- Box under a drone's motor: it houses the speed controller, cools it, and joins the motor to the arm.
- Datum: motor axis and arm axis; x outward, z up, mm.
- Arm sleeve: 29 outside, along x, ending at x = -33. M3 threads in its underside at x = -46 and -37. Leads leave its end.
- Motor plate: underside at z = -4, closing the box on a gasket; M3 threads at (±18, ±23), for screws 20 long.
- Board: x -30 to 29.5, up to 43 wide, 1.6 thick; M2.5 screws at (0, ±18.5). A heat pad under it must be squeezed to 2.2.
- Load: 35 N up along the motor axis, 0.9 N m about it.
- Spray and dust outside; condensation must get out. The arm rises 8° outward, so the box's inner end is the low one. It hangs at the arm's end, so grams count.
- 960 a year.

The case is heat sink and structure at once, so it is aluminium, milled from a block. At 960 a year a casting die would be slow to pay back, and the saddle would need machining anyway.

The box is 17 mm high with a 1.2 mm floor, which carries heat straight from the pad to the air. Its side walls go down to 1.5 mm. Two bosses hold the board 2.2 mm up, which sets the pad's squeeze.

A 29 mm saddle fits under the sleeve. Thrust presses it against the sleeve near x = -33, and the screw 13 mm further in takes about 80 N. Countersunk heads centre the case. Stepped pockets beside the saddle save mass, a 16 mm notch lets the leads in, and a 2.5 mm hole drains the floor.

CAD program (build123d, mm):

```python
"""Controller case."""

import math
from build123d import *

UP = (0, 0, 1)
BOTH = (1, -1)
ON_BASE = (Align.CENTER, Align.CENTER, Align.MIN)
MOTOR_X = 396
CLEAR = {2: 2.4, 2.5: 2.9, 3: 3.4, 4: 4.5, 5: 5.5}  # ISO 273 medium clearance holes


def four(x, y):
    return [(sx * x, sy * y) for sx in BOTH for sy in BOTH]


def facing(at, way):
    """The place whose z axis points along way."""
    return Plane(at, z_dir=way).location


def outline(*corners):
    """A face through corners (x, y) or (x, y, radius)."""
    with BuildSketch() as sketch:
        Polygon(*[c[:2] for c in corners], align=None)
        for x, y, radius in (c for c in corners if len(c) == 3):
            fillet(sketch.vertices().sort_by_distance((x, y, 0))[0], radius)
    face = sketch.sketch.face()
    return face if face.normal_at().Z > 0 else -face


def mirrored(*corners):
    """Corners on one side of the y axis, followed by their images on the other."""
    return [*corners, *[(-c[0], *c[1:]) for c in corners[::-1] if c[0]]]


def about_x(half):
    """Corners on the +y side, followed by their images on the -y side."""
    return [*half, *[(c[0], -c[1], *c[2:]) for c in half[::-1]]]


def rod(at, way, d, length, mode=Mode.ADD):
    with Locations(facing(at, way)):
        Cylinder(d / 2, length, align=ON_BASE, mode=mode)


def hole(at, way, d, depth):
    rod(at, way, d, depth, Mode.SUBTRACT)


def block(x0, x1, y0, y1, z0, z1, mode=Mode.ADD):
    with Locations(((x0 + x1) / 2, (y0 + y1) / 2, (z0 + z1) / 2)):
        Box(abs(x1 - x0), abs(y1 - y0), abs(z1 - z0), mode=mode)


def lead_in(at, way, d, size=0.5):
    """The 45 degree chamfer at the mouth of a bore."""
    with Locations(facing(at, way)):
        Cone(d / 2 + size, d / 2 - 0.1, size + 0.1, align=ON_BASE, mode=Mode.SUBTRACT)


SUNK_D = 6.72
SOCKET_D = 29
SOCKET_FLOOR = 19
TUBE_L = 327
SLEEVE_L = 47
SLEEVE_DEPTH = 30
SLEEVE_X = SOCKET_FLOOR + TUBE_L - SLEEVE_DEPTH
SADDLE_SCREWS = (34, 43)
MOUNT_T, CASE_H, CASE_WALL = 4, 17, 1.2  # case and motor plate: origin on the rotor's axis, level with the tube's
CASE_BOTTOM = -MOUNT_T - CASE_H
CASE_FLOOR = CASE_BOTTOM + CASE_WALL
SLEEVE_END = SLEEVE_X + SLEEVE_L - MOTOR_X
MOUNT_HALF = [(-51, 18, 1), (-31, 18, 6), (-21.5, 24), (21, 24), (25, 17, 3.2), (32, 17, 3)]
MOUNT_BOSSES = four(18, 23)
BOSS_D = 8
BOSS_WELL_D = 5.8
BOSS_WELL = 1
CAVITY_HALF = [(-31, 16, 2.2), (-23, 18.5, 2.2), (-13, 18.5, 3), (-11, 22.5, 2.2), (11, 22.5, 2.2), (13, 18.5, 3), (21.5, 18.5, 2.2), (24, 15.5, 2), (30.5, 15.5, 2.2)]
LEAD_NOTCH, LEAD_NOTCH_Z = 16, -10
SADDLE_SINK = 0.4  # countersunk heads centre the case on the sleeve
POCKET_X, POCKET_L, POCKET_EDGE, POCKET_ROUND, POCKET_STEPS = -41, 17, 16.5, 2.2, [(10, 6.5), (4.8, 10.5)]  # lightening beside the saddle: width and depth
ESC_BOSS_H = 2.2
ESC_BOSS_D = 6
ESC_SCREW_Y = 18.5
ESC_SCREWS = [(0, s * ESC_SCREW_Y) for s in BOTH]
ESC_BOSS = [(-ESC_BOSS_D / 2, CAVITY_HALF[3][1], 2.1), (-ESC_BOSS_D / 2, ESC_SCREW_Y - ESC_BOSS_D / 2, 2.9)]
FLOOR_HALF = [*CAVITY_HALF[:4], *mirrored(*ESC_BOSS), *CAVITY_HALF[4:]]
ESC_Z = CASE_FLOOR + ESC_BOSS_H
DRAIN_X, DRAIN_D = -28, 2.5


def mount_outline():
    with BuildSketch() as plan:
        add(outline(*about_x(MOUNT_HALF)))
        with Locations(*MOUNT_BOSSES):
            Circle(BOSS_D / 2)
        fillet([v for v in plan.vertices() if any(abs(math.dist((v.X, v.Y), b) - BOSS_D / 2) < 0.01 for b in MOUNT_BOSSES)
                and abs(v.Y) > 23.99 and abs(v.X) < 18], 2.1)
    return plan.sketch


def saddle_pockets(width):
    with BuildSketch() as pockets:
        with Locations(*[(POCKET_X, s * (POCKET_EDGE - width / 2)) for s in BOTH]):
            RectangleRounded(POCKET_L, width, POCKET_ROUND)
    return pockets.sketch


with BuildPart() as case:
    extrude(Plane.XY.offset(CASE_BOTTOM) * mount_outline(), CASE_H)
    for z, half in ((ESC_Z, CAVITY_HALF), (CASE_FLOOR, FLOOR_HALF)):
        extrude(Plane.XY.offset(z) * outline(*about_x(half)), CASE_H, mode=Mode.SUBTRACT)
    for x, y in ESC_SCREWS:
        hole((x, y, CASE_BOTTOM), UP, 2.5, CASE_WALL + ESC_BOSS_H)
    hole((SLEEVE_END, 0, 0), (-1, 0, 0), SOCKET_D, 20)
    block(SLEEVE_END - 1, SLEEVE_END + 4, -LEAD_NOTCH / 2, LEAD_NOTCH / 2, LEAD_NOTCH_Z, 0, Mode.SUBTRACT)
    for x, y in MOUNT_BOSSES:
        hole((x, y, CASE_BOTTOM), UP, CLEAR[3], CASE_H)
        hole((x, y, CASE_BOTTOM), UP, BOSS_WELL_D, BOSS_WELL)
    for z in SADDLE_SCREWS:
        hole((SLEEVE_X + z - MOTOR_X, 0, CASE_BOTTOM), UP, CLEAR[3], CASE_H)
        lead_in((SLEEVE_X + z - MOTOR_X, 0, CASE_BOTTOM), UP, CLEAR[3], SADDLE_SINK + (SUNK_D - CLEAR[3]) / 2)
    for width, depth in POCKET_STEPS:
        extrude(Plane.XY.offset(CASE_BOTTOM) * saddle_pockets(width), depth, mode=Mode.SUBTRACT)
    hole((DRAIN_X, 0, CASE_BOTTOM), UP, DRAIN_D, CASE_WALL)

result = case.part
```
